The connector box of a robot is closed by a flat steel panel, and the joint has to keep out dust and oil mist.

- Box rim: a step 2 mm deep runs round the mouth. Its outer edge is 452 × 188 mm with R18 corners, and the opening inside it is 436 × 172 mm with R10 corners.
- Panel: flat, 3 mm thick. It lands metal to metal on the rim outside the step, held by 14 M5 screws that all lie outside the step.
- The panel comes off for service and goes back on the same seal.
- Indoors, 0 to 45 °C.
- 1,500 a year.

With metal-to-metal landing, the seal always ends up 2 mm thick, so its free thickness and the foam's stiffness set the pressure. I choose 3 mm foam, a soft closed-cell nitrile: at this squeeze open cells would let oil mist through, and EPDM swells in oil. It is squeezed by a third, which lets it follow small waves in a 3 mm panel between screws without bowing it.

The ring is die cut from sheet in one piece, so there is no joint to leak at a corner. Outside it measures 451 × 187 mm with R17.5 corners, half a millimetre short of the step on each side, so it drops in without buckling. Inside it follows the opening, 436 × 172 mm. That leaves a band 7.5 mm wide on an 8 mm ledge.

It needs no screw holes, since the screws lie outside it. How well it recovers after repeated opening is to be tested.

The model, in build123d:

```python
"""Panel gasket. Drawn free: the panel squeezes it by a third."""

from build123d import *

BOX_W = 476
BOX_H = 212
BOX_RIM = 14
BOX_WALL = 6
GASKET_T = 3


def box_size(inset):
    return BOX_W - 2 * inset, BOX_H - 2 * inset, 30 - inset


GASKET_OUT, GASKET_IN = box_size(12.5), box_size(BOX_RIM + BOX_WALL)

with BuildPart() as part:
    with BuildSketch():
        RectangleRounded(*GASKET_OUT)
        RectangleRounded(*GASKET_IN, mode=Mode.SUBTRACT)
    extrude(amount=GASKET_T)

result = part.part
```
